A spraying drone's tank hangs under the frame and carries battery and pump. 600 a year.

Datum: ground, craft's middle; x right as seen from the front, y rearward, z up.
- 10 litres of pesticide, draining fully, without heavy surge.
- Four hanging posts at x = ±132, y = ±65: shoulders at z = 316, 8 mm spigots below, screwed from underneath.
- Battery tray, 171 mm wide: M3 screws at x = ±60, y = -66, 40 and 146, seat at z = 246. The pack, 90 mm high, enters from the rear.
- Pump underneath: M4 screws at x = ±33, y = -160 and -108, seat at z = 177.
- Outlet: 18 mm hole at (0, 24, 108).
- Filler neck: 84 mm hole at (0, -238, 284), tilted 17 degrees forward.
- Two push-in blanking plugs: 3 mm holes from the front at x = 119 and 128, y = -121, z = 296.
- Shell's underside at z = 346. Leg corners at x = ±156, y = ±132 at z = 316, spreading below.
- Load 160 N, tripled on landing.

A closed, hollow saddle at 600 a year suits rotational moulding, whose tools cost less than blow moulding's. HDPE stands the chemicals and can be welded to neck and outlet. The wall is 2.2 mm, with 1.5 degrees of draft on the sides and 1 degree in channels and slots.

Two side wings rise past the battery to z = 316 and hold most of the height that the bay takes away. The floor falls to the outlet at 44 degrees from the front and 20 degrees from sides and rear. The strip above the pump is level, so the tank must be tipped to drain the last film there. Two slots, 60 x 12 mm, are moulded right through from deck to floor. Their walls break fore-and-aft surge and tie deck and floor together.

Each post has an ear, 13 mm deep, over a channel that is open to the side for washer and screw. On landing an ear carries about 480 / 4 = 120 N. Its hole is 10 mm, because moulded spacing scatters. Tray and pump screw into metal inserts in thickened pockets. These pockets are 4.0 mm wide for M3 and 5.6 mm for M4, and the inserts are pressed in hot. In pockets as wide as the inserts, 4.6 and 6.3 mm, they would have nothing to grip. The neck and outlet holes are cut afterwards. Plugs close the two 3 mm holes in one wing's front wall, which would spill when the tank tilts.

The part in CadQuery (millimetres):

```python
"""Tank."""

import math
import cadquery as cq

TANK_WALL, TANK_TOP, TANK_DRAFT, TANK_EDGE = 2.2, 316, 1.5, 8
TANK_FRONT, TANK_REAR, TANK_HALF, HOPPER_HALF = -190, 166, 105, 114
WING_HALF, WING_Y = 156, 122
TANK_FLOOR = ((46, 177), (104, 189), (162, 218))  # x and z, from the middle out
BAY_HALF, BAY_FRONT, BAY_Z = 87, -92, 244
SPOUT_R, SPOUT_Y, SPOUT_Z, SPOUT_TILT, SPOUT_FLOOR = 55, -238, 284, 17, 207
SUMP_Y, SUMP_Z, SUMP_HALF, OUTLET_HOLE = 24, 108, 22, 18
HOPPER_FALLS = ((0, -1, 44), (1, 0, 20), (-1, 0, 20), (0, 1, 20))  # the floor falls to the outlet from the front, the sides and the rear
BAFFLES, BAFFLE = ((46, -15), (-46, -15)), (60, 12)  # two walls are moulded right through, against surge
PLUG_HOLE = 3
NECK_HOLE = 84
EAR_Z = 303
EAR_HOLE = 10
CHANNEL_W = 26
INSERTS = {3: (4.6, 5.7), 4: (6.3, 8.1)}  # diameter and length for each thread
INSERT_BORES = {3: 4.0, 4: 5.6}  # the pockets are narrower than the inserts, which are pressed in hot
TRAY_PADS, TRAY_LIFT = tuple((x, y) for x in (-60, 60) for y in (-66, 40, 146)), 2
PUMP_SCREWS = ((33, -160), (-33, -160), (33, -108), (-33, -108))
BLANKING = ((119, 296), (128, 296))
LEG_TOP = (160, -105)
LEG_TURN = 35
LEG_BOLTS = (-22, -49)


def sin(a):
    return math.sin(math.radians(a))


def cos(a):
    return math.cos(math.radians(a))


def tan(a):
    return math.tan(math.radians(a))


def corners(x, y):
    return [(x, y), (-x, y), (-x, -y), (x, -y)]


def inset(points, by):
    """The corners of an anticlockwise outline, with its sides moved inward."""
    out = []
    for a, b, c in zip(points[-1:] + points[:-1], points, points[1:] + points[:1]):
        u, v = (cq.Vector(*b) - cq.Vector(*a)).normalized(), (cq.Vector(*c) - cq.Vector(*b)).normalized()
        way = (cq.Vector(-u.y, u.x) + cq.Vector(-v.y, v.x)) * (by / (1 + u.dot(v)))
        out.append((b[0] + way.x, b[1] + way.y))
    return out


def rounded(points, r=0, plane=cq.Plane.XY()):
    """An outline through corners (u, v) or (u, v, radius); r is the radius of those that name none."""
    edges, ends = [], []
    for a, b, c in zip(points[-1:] + points[:-1], points, points[1:] + points[:1]):
        at, radius = cq.Vector(*b[:2]), b[2] if len(b) > 2 else r
        u, v = (cq.Vector(*a[:2]) - at).normalized(), (cq.Vector(*c[:2]) - at).normalized()
        half = math.degrees(u.getAngle(v)) / 2
        arc = (at + u * (radius / tan(half)), at + (u + v).normalized() * (radius / sin(half) - radius), at + v * (radius / tan(half)))
        ends.append((*[plane.toWorldCoords(p) for p in arc], radius))
    for (start, middle, end, radius), following in zip(ends, ends[1:] + ends[:1]):
        if radius:
            edges.append(cq.Edge.makeThreePointArc(start, middle, end))
        if (following[0] - end).Length > 1e-5:
            edges.append(cq.Edge.makeLine(end, following[0]))
    return cq.Wire.assembleEdges(edges)


def spun(profile, at=(0, 0, 0)):
    """A body of revolution about z, from corners (r, z) or (r, z, radius)."""
    foot = cq.Vector(*at)
    return cq.Solid.revolve(rounded(profile, plane=cq.Plane.XZ(at)), [], 360, foot, foot + cq.Vector(0, 0, 1))


def pin(d, z0, z1, at=(0, 0), draft=0):
    """A round pin, d across at z0, which narrows toward z1 by its draft."""
    return spun([(0, z0), (d / 2, z0), (d / 2 - abs(z1 - z0) * tan(draft), z1), (0, z1)], (*at, 0))


def group(solids):
    return cq.Workplane().newObject(solids)


def faceted(planes):
    """The convex body behind all planes, each given by a point and its outward normal."""
    body = cq.Workplane().box(1200, 1200, 1200)
    for at, normal in planes:
        body = body.cut(cq.Workplane(cq.Plane(at, normal=normal)).rect(4000, 4000).extrude(2000))
    return body


def at_leg(k):
    """Leg k's frame on the floor, under the top of its strut: x outward. Front right, rear right, rear left, front left."""
    sx, sy = ((1, 1), (1, -1), (-1, -1), (-1, 1))[k]
    turn = math.degrees(math.atan2(-sy * cos(LEG_TURN), sx * sin(LEG_TURN)))
    return cq.Location((sx * LEG_TOP[0], sy * LEG_TOP[1], 0), (0, 0, 1), turn)


def drafted(plan, z, height, wall):
    """A part of the tank from the mould's parting at z, up or down; plan: corners with their radii, negative where hollow."""
    points = [(*p, abs(r - wall)) for p, (_, _, r) in zip(inset([p[:2] for p in plan], wall), plan)]
    outline = rounded(points, plane=cq.Plane.XY((0, 0, z)))
    return cq.Workplane(obj=cq.Solid.extrudeLinear(outline, [], cq.Vector(0, 0, height), TANK_DRAFT))


def mirrored(half):
    return [*half, *[(-x, *rest) for x, *rest in reversed(half)]]


def over_floor(wall):
    floor = [*[(-x, z) for x, z in reversed(TANK_FLOOR)], *TANK_FLOOR, (TANK_FLOOR[-1][0], 340), (-TANK_FLOOR[-1][0], 340)]
    points = [(*p, 40 - wall if 0 < k < 5 else 0) for k, p in enumerate(inset(floor, wall))]
    return cq.Solid.extrudeLinear(rounded(points, plane=cq.Plane.XZ((0, -300, 0))), [], cq.Vector(0, 600, 0))


def over_hopper(wall):
    slopes = [(cq.Vector(x * SUMP_HALF, SUMP_Y + y * SUMP_HALF, SUMP_Z), cq.Vector(x * sin(fall), y * sin(fall), -cos(fall))) for x, y, fall in HOPPER_FALLS]
    hopper = faceted([((0, 0, SUMP_Z + wall), (0, 0, -1)), *[(at - normal * wall, normal) for at, normal in slopes]])
    return hopper.edges().filter(lambda e: e.BoundingBox().zmin < SUMP_Z + 5).fillet(20 - wall)


def posts():
    return [xy(at_leg(k), LEG_BOLTS[1], 0) for k in range(4)]


def channels(wall=0.0):
    """The lower mould's four fingers under the ears."""
    reach = 80
    finger = cq.Workplane(obj=window(reach + 2 * wall, CHANNEL_W + 2 * wall, CHANNEL_W / 2 - 0.1 + wall, EAR_Z + wall, TANK_FLOOR[0][1], ((reach - CHANNEL_W) / 2, 0), 1))
    finger = finger.faces(">Z").edges().fillet(2.5 + wall)
    return group([finger.val().moved(cq.Location((x, y, 0), (0, 0, 1), 0 if x > 0 else 180)) for x, y in posts()])


def baffle_slots(wall=0.0):
    """The two slots whose walls are the baffles."""
    return group([window(BAFFLE[0] + 2 * wall, BAFFLE[1] + 2 * wall, BAFFLE[1] / 2 - 0.1 + wall, BAY_Z + 1, SUMP_Z, p, 1) for p in BAFFLES])


def ear_holes(wall=0.0):
    """The upper mould's four pins; inside, the wall builds up in their corners."""
    r, low, high, fill = EAR_HOLE / 2 + wall, EAR_Z + wall, TANK_TOP - wall, 0.6 * wall
    profile = [(r + fill, low), (r, low + fill), (r + 0.1, high - fill), (r + 0.1 + fill, high)] if wall else [(r, low), (r + 0.2, high)]
    return group([spun([(0, low), *profile, (0, high)], (*p, 0)) for p in posts()])


def lower_rim(part, z):
    """The edges where a tub's floor meets its sides."""
    def upright(face):
        return abs(face.normalAt().z) < 0.2
    sides = part.faces().filter(upright).edges().vals()
    floor = part.faces().filter(lambda f: not upright(f) and f.Center().z < z - 1)
    return floor.edges().filter(lambda e: any(e.isSame(s) for s in sides))


def seams(body, *parts):
    """The edges of a body where the surfaces of its parts meet, which were edges of none of them."""
    old = cq.Compound.makeCompound([e for part in parts for e in part.edges().vals()])
    return body.edges().filter(lambda e: old.distance(cq.Vertex.makeVertex(*e.positionAt(0.4).toTuple())) > 1e-3)


def tank_inserts():
    """Place, outward way along z, bore and depth of each insert's pocket."""
    sets = ((TRAY_PADS, BAY_Z + TRAY_LIFT, 1, 3), (PUMP_SCREWS, TANK_FLOOR[0][1], -1, 4))
    return [((x, y, z), way, INSERT_BORES[d], math.ceil(INSERTS[d][1] + 0.5)) for places, z, way, d in sets for x, y in places]


def tank_body(wall=0.0):
    """The tank as a solid; with wall, the room in it."""
    deck, edge = BAY_Z - wall, TANK_EDGE - wall
    front = [(TANK_HALF, TANK_FRONT, 14), (TANK_HALF, -WING_Y, -8), (WING_HALF, -WING_Y, 14), (WING_HALF, WING_Y, 14)]

    tub = drafted(mirrored(front), deck, -80, wall).intersect(over_floor(wall))
    tub = lower_rim(tub, deck).fillet(edge)

    saddle = drafted(mirrored([*front, (BAY_HALF, WING_Y, 14), (BAY_HALF, BAY_FRONT, -8)]), deck, TANK_TOP - BAY_Z, wall)
    saddle = saddle.faces(">Z").edges().fillet(edge)

    whole, fingers = tub.union(saddle), channels(wall)
    wings = seams(whole.cut(fingers), whole, fingers).fillet(6 - wall)

    hopper = drafted(mirrored([(HOPPER_HALF, BAY_FRONT, 14), (HOPPER_HALF, TANK_REAR, 14)]), deck, SUMP_Z - BAY_Z - 1, wall)
    hopper = hopper.intersect(over_hopper(wall))
    hopper = lower_rim(hopper, deck).fillet(edge)
    hopper = hopper.faces(">Z").edges().fillet(edge)

    plan = mirrored([(SPOUT_R, SPOUT_Y - SPOUT_R, SPOUT_R - 0.5), (SPOUT_R, TANK_FRONT + 30, 14)])
    spout = drafted(plan, deck, 70, wall).union(drafted(plan, deck, -60, wall))
    spout = spout.intersect(faceted([((0, SPOUT_Y, SPOUT_Z - wall / cos(SPOUT_TILT)), (0, -sin(SPOUT_TILT), cos(SPOUT_TILT))),
                                     ((0, SPOUT_Y, SPOUT_FLOOR + wall), (0, -sin(6), -cos(6)))]))
    spout = spout.faces().filter(lambda f: abs(f.normalAt().z) > 0.9).edges().fillet(6 - wall)

    body = seams(wings.union(hopper), wings, hopper).filter(lambda e: e.BoundingBox().zmin < TANK_FLOOR[2][1]).fillet(4 + wall)
    whole, slots = body.union(spout), baffle_slots(wall)
    body = seams(whole.cut(slots), whole, slots).fillet(6 - wall)
    return body.cut(ear_holes(wall))


def window(w, h, r, z0, z1, at=(0, 0), draft=0):
    """A rounded opening, w by h at z0, which widens toward z1 by its draft."""
    more = abs(z1 - z0) * tan(draft)
    return cq.Solid.makeLoft([rounded(corners(w / 2 + m, h / 2 + m), r + m, cq.Plane.XY((*at, z))) for z, m in ((z0, 0), (z1, more))], True)


def xy(place, x, y):
    return (place * cq.Location((x, y, 0))).toTuple()[0][:2]


def tank_outside():
    """The tank as its mould forms it."""
    pads = group([pin(11.5, BAY_Z - 1, BAY_Z + TRAY_LIFT, p, 20) for p in TRAY_PADS])
    pockets = group([pin(d, z + way, z - way * depth, (x, y)) for (x, y, z), way, d, depth in tank_inserts()])
    return tank_body().union(pads).cut(pockets)


def boss(at, way, d, depth):
    """The wall as it builds up round an insert."""
    r, root = d / 2 + TANK_WALL, TANK_WALL + (TRAY_LIFT if at[:2] in TRAY_PADS else 0)
    profile = [(0, 0, 0), (r + 1.5, 0, 0), (r + 1.5, root, 0), (r, root + 1.5, 0), (r, depth + TANK_WALL, TANK_WALL), (0, depth + TANK_WALL, 0)]
    return spun([(u, -way * v, radius) for u, v, radius in profile], at)


room = tank_body(TANK_WALL).cut(group([boss(at, way, d, depth) for at, way, d, depth in tank_inserts()]))
neck = pin(NECK_HOLE, 1, -TANK_WALL - 1).moved(cq.Location((0, SPOUT_Y, SPOUT_Z), (1, 0, 0), SPOUT_TILT))
outlet = pin(OUTLET_HOLE, SUMP_Z - 1, SUMP_Z + TANK_WALL + 1, (0, SUMP_Y))
plugs = cq.Workplane("XZ", origin=(0, -WING_Y - 2, 0)).pushPoints(BLANKING).circle(PLUG_HOLE / 2).extrude(-10)

result = tank_outside().cut(room).cut(neck).cut(outlet).cut(plugs)
```
